This lid closes a worm gearbox in a window cleaning robot, carries the upper ends of its shafts and must keep the worm's bearing from moving back under 52 N of thrust. Measured from the output axis and the joint with the case, it holds a 13 x 5 mm bearing from Z -1.2 to 3.8 and a 3 mm pin at (14.3, -19.4) that ends at Z 1.8, and takes 2.2 mm screws at (-9, 20.6), (-16, -15.8), (23.5, -44.3) and (20.5, 9.5). The case's opening is two merged circles, of radius 20 mm round the output axis and 15.9 mm round the pin, in a rim 1.6 mm thick; the gears in it turn up to Z -1.5 and, round the pin, up to Z -1.2. The worm lies along X at Y -37, Z -10.7; its 8 mm bearing ends at X 28, followed by a 6 mm clip that turns, and the case has a slot there, 1.9 x 10.5 mm at the worm's axis, open toward the lid and closed at Z -14.5. In one of the two drives a circuit board rests at Z 7.3 over (14, -29), held by a 2.2 mm screw. Grease must stay inside; make 60,000 a year.

Closing the box should also lock the worm, so that no extra retainer has to be fitted.

- A fork 1.8 mm thick reaches down the case's slot and stands 0.05 mm behind the bearing's outer ring. Its opening is 6.5 mm wide and clears the turning clip by 0.25 mm. It tapers by 0.6 degrees a side, so it slides in freely and leaves the mould cleanly.
- The plate is 1.6 mm thick, in PA6-GF30, because bearing and pin must keep their centres under load.
- The bearing sits in a closed cup with 0.04 mm of interference, which also keeps the grease in. The pin's hole is 2.97 mm.
- A spigot 1.2 mm deep fits inside the case wall with 0.1 mm of play and lines up both halves before the screws go in.
- One post rises to the circuit board; in the other drive it stays unused.

All of it pulls straight, so the injection mould needs no side core.

CAD program (CadQuery, mm):

```python
"""Gear lid. X and Y count from the output axis; the joint with the case, Z 0 in the brief, lies at Z 47.2 here."""

import math
import cadquery as cq

DRAFT = 0.75  # on hidden moulded faces
GRIP = 0.02  # a side; each bearing or shaft that is pressed into a moulding is also shut in at both ends
SMALL = (2.2, 1.75, 2.5, 5)
SPUR_M = 0.6
PINION_TEETH = 18
GEAR_TEETH = 62
SPUR_PLAY = 0.1
WORM_M = 0.8
WORM_D = 6.4
WHEEL_TEETH = 36
WORM_Y, WORM_Z = -37, 36.5
WHEEL_Y = WORM_Y + (WORM_D + WORM_M * WHEEL_TEETH) / 2
WHEEL_AT = (math.sqrt((SPUR_M * (PINION_TEETH + GEAR_TEETH) / 2 + SPUR_PLAY) ** 2 - WHEEL_Y**2), WHEEL_Y)
PINION_TOP = 46
MOTOR_X = -4
WORM_SHOULDER = 28
WORM_BEARING, CLIP = (3, 8, 4), (2.3, 6, 0.6)  # a 693 bearing and a DIN 6799 clip take the worm's thrust both ways, within the motor's end float
CLIP_FROM = WORM_SHOULDER + WORM_BEARING[2]
GATE_T, GATE_W, GATE_FOOT, GATE_PLAY = 1.8, 10.2, 3.5, 0.05  # the lid's fork behind the bearing's outer ring
BLOCK, BLOCK_FROM, BLOCK_TO = (13.8, 10.6), 26.3, 35.4  # the case round that bearing: wide and high, and from the motor's face
BEARING, BEARING_Z = (6, 13, 5), (27, 46)  # sealed
PIN_L, PIN_Z, PIN_SEAT = 18, 31, 2.97  # the pinion's pin, pressed into case and lid
CASE_TOP = 47.2
CASE_WALL = 1.7
CASE_R = (21.7, 17.6)
CASE_HUB_R = 8.2
LID_T = 1.6
CASE_SCREWS = [(-9, 20.6), (-16, -15.8), (23.5, -44.3), (20.5, 9.5)]
LID_POST = (14, -29)  # carries a corner of the main board
MAIN_Z = 54.5


def slope(height, draft=DRAFT):
    return abs(height) * math.tan(math.radians(draft))


def turned(*profile, at=(0, 0)):
    """Revolves an outline of (radius, height) about z."""
    return cq.Workplane("XZ").polyline(profile).close().revolve(360, (0, 0), (0, 1)).translate((*at, 0))


def post(at, d, z0, z1, draft=DRAFT):
    """A round post, d across at z0, that narrows toward z1."""
    return turned((0, z0), (d / 2, z0), (d / 2 - slope(z1 - z0, draft), z1), (0, z1), at=at)


def pilot(at, d, z0, z1):
    """A hole for a pin or a thread-forming screw that enters at z0, with a lead-in."""
    lead = 0.35
    return turned((0, z0), (d / 2 + lead, z0), (d / 2, z0 + math.copysign(lead, z1 - z0)), (d / 2, z1), (0, z1), at=at)


def case_plan(inset):
    """The outline of the case at the joint, with x toward the wheel."""
    blend = 2
    r0, r1 = CASE_R[0] + blend, CASE_R[1] + blend
    apart = math.hypot(*WHEEL_AT)
    x = (r0**2 - r1**2 + apart**2) / (2 * apart)  # where the two circles meet
    y = math.sqrt(r0**2 - x**2)
    return (
        cq.Workplane(cq.Plane((0, 0, CASE_TOP), (*WHEEL_AT, 0), (0, 0, 1)))
        .moveTo(x, -y)
        .threePointArc((apart + r1, 0), (x, y))
        .threePointArc((-r0, 0), (x, -y))
        .close()
        .offset2D(-blend - inset)
    )


def across_worm(start, end, width):
    """A rectangle over the worm, between two distances from the motor's face."""
    return cq.Workplane("XY", origin=(MOTOR_X + (start + end) / 2, WORM_Y, CASE_TOP)).rect(end - start, width)


def gate():
    """The lid's fork, still solid; it tapers to GATE_T at the worm's axis."""
    grow = slope(CASE_TOP - WORM_Z, 0.6)
    return (
        across_worm(CLIP_FROM + GATE_PLAY - grow, CLIP_FROM + GATE_PLAY + GATE_T + grow, GATE_W + 2 * grow)
        .extrude(CASE_TOP - WORM_Z + GATE_FOOT, taper=0.6)
        .rotate((0, WORM_Y, CASE_TOP), (1, WORM_Y, CASE_TOP), 180)
    )


top, seat, bearing_top = CASE_TOP + LID_T, BEARING[1] / 2 - GRIP, BEARING_Z[1] + BEARING[2]
screws = cq.Workplane("XY", origin=(0, 0, CASE_TOP)).pushPoints(CASE_SCREWS)

lid = (
    case_plan(0.1)
    .extrude(LID_T)
    .union(across_worm(BLOCK_FROM - 3, BLOCK_TO - 0.6, BLOCK[0]).extrude(LID_T))
    .union(screws.circle(SMALL[3] / 2).extrude(LID_T))
    .union(gate())
)

# the fork straddles the clip
slot_r = CLIP[1] / 2 + 0.25
slot_foot = slot_r + slope(GATE_FOOT, 3)
lid = lid.cut(
    cq.Workplane("YZ", origin=(MOTOR_X + CLIP_FROM - 1, WORM_Y, WORM_Z))
    .moveTo(-slot_foot, -GATE_FOOT)
    .lineTo(-slot_r, 0)
    .threePointArc((0, slot_r), (slot_r, 0))
    .lineTo(slot_foot, -GATE_FOOT)
    .close()
    .extrude(GATE_T + 2)
)

# spigot
lid = lid.union(case_plan(CASE_WALL + 0.1).extrude(-1.2).cut(case_plan(CASE_WALL + 1.3).extrude(-1.2)))

lid = lid.union(
    turned(
        (0, BEARING_Z[1]),
        (CASE_HUB_R - 0.1, BEARING_Z[1]),
        (CASE_HUB_R, CASE_TOP),
        (CASE_HUB_R - 0.1, bearing_top + 1),
        (CASE_HUB_R - 0.7, bearing_top + 1.8),
        (0, bearing_top + 1.8),
    )
).cut(
    turned(
        (0, BEARING_Z[1]),
        (seat + 0.4, BEARING_Z[1]),
        (seat, BEARING_Z[1] + 0.4),
        (seat, bearing_top),
        (seat - 1.2, bearing_top),
        (seat - 1.2, bearing_top + 0.5),
        (0, bearing_top + 0.5),
    )
)

lid = (
    lid.union(post(WHEEL_AT, 7, CASE_TOP, PINION_TOP + 0.2, 5))
    .union(post(WHEEL_AT, 6, top, PIN_Z + PIN_L + 1.5, 5))
    .cut(pilot(WHEEL_AT, PIN_SEAT, PINION_TOP + 0.2, PIN_Z + PIN_L + 0.2))
    .union(post(LID_POST, SMALL[3] + 0.6, top, MAIN_Z))
    .cut(pilot(LID_POST, SMALL[1], MAIN_Z, top - 0.3))
    .cut(cq.Workplane("XY", origin=(0, 0, CASE_TOP)).pushPoints(CASE_SCREWS).circle(SMALL[2] / 2).extrude(LID_T))
)

result = lid
```
